- Covers and holds an M4 nut on the end of a rotating hub. To remove the hub from its motor shaft, an M4 screw is driven in from outside through the nut and pushes on the shaft. The nut then lifts against this part with about 220 N.
- Datum: the hub's end face, z = 0; hub diameter 22.6 mm.
- Nut: 7 mm across flats, from z = -1.2 to 2.0.
- Threads in the hub: four M3, 4 mm deep, on a 15 mm circle, at 45 degrees to the nut's corner-to-corner line. M3 × 8 socket screws.
- Rollers turn outside radius 11.8 mm.
- A disc passes at z = 8.4 mm; screw heads, 3 mm high, must stay clear of it.
- 600 rpm, indoors.
- 50 needed a year.

The jacking force decides this part; in normal running it only keeps the nut in place. It is a disc of ABS, printed solid on its top face, so the nut's pocket faces up and needs no support.

The pocket is 7.3 mm across flats and 2.0 deep, so the nut sits on its floor with the cap flat on the hub. A thickness of 4.4 mm leaves 2.4 over the nut. Pushing the nut through would shear 25.3 × 2.4 = 61 mm², so 220 N gives 3.6 MPa. Bending is harsher: about 13 MPa by estimate, to be tested.

The same 4.4 mm leaves 3.6 mm of each M3 × 8 screw in the hub's threads, and puts the heads at z = 7.4, 1 mm short of the disc.

A 4.5 mm centre hole passes the jacking screw. The outside matches the hub at 22.6 mm, clear of the rollers.

CAD program (FreeCAD, mm):

```python
"""Wave generator cap."""

import FreeCAD as App
import Part
from FreeCAD import Vector
from math import cos, radians, sin

LEAD_IN = 0.5
EDGE_BREAK = 0.3
M3_CLEAR = 3.4
HUB_D, HUB_Z = 22.6, 23.2
CAP_SCREWS, CAP_CIRCLE = 4, 15
CAP_T = 4.4
JACK_HOLE = 4.5  # clears the M4 screw that jacks the wave generator off the shaft
NUT_AF = 7
NUT_H = 3.2
NUT_PLAY = 0.3
SHAFT_L = 22


def polar(radius, angle, across=0.0):
    """The point at this radius and angle, moved square to the radius by across."""
    a = radians(angle)
    return Vector(radius * cos(a) - across * sin(a), radius * sin(a) + across * cos(a), 0)


CAP_SCREW_CENTRES = [polar(CAP_CIRCLE / 2, 45 + 360 * k / CAP_SCREWS) for k in range(CAP_SCREWS)]


def rim(part, diameter, z):
    """The circular edges of this diameter, about the axis, at this level."""
    return [e for e in part.Edges if isinstance(e.Curve, Part.Circle) and abs(e.Curve.Radius - diameter / 2) < 1e-3 and (e.Curve.Center - Vector(0, 0, z)).Length < 1e-3]


cap = Part.makeCylinder(HUB_D / 2, CAP_T)
cap = cap.makeChamfer(LEAD_IN, rim(cap, HUB_D, CAP_T))

# The shaft's tip stops on the jack nut, and the nut on this pocket's floor
nut_r = (NUT_AF + NUT_PLAY) / 2 / cos(radians(30))
corners = [polar(nut_r, 60 * k) for k in range(6)]
pocket = Part.Face(Part.makePolygon(corners + corners[:1]))
cap = cap.cut(pocket.extrude(Vector(0, 0, SHAFT_L + NUT_H - HUB_Z)))
mouth = [e for e in cap.Edges if isinstance(e.Curve, Part.Line) and abs(e.CenterOfMass.z) < 1e-3]
cap = cap.makeChamfer(EDGE_BREAK, mouth)

holes = [Part.makeCylinder(JACK_HOLE / 2, CAP_T + 2, Vector(0, 0, -1))]
for centre in CAP_SCREW_CENTRES:
    holes.append(Part.makeCylinder(M3_CLEAR / 2, CAP_T + 2, centre - Vector(0, 0, 1)))
cap = cap.cut(holes)

result = cap
Part.show(result)
```
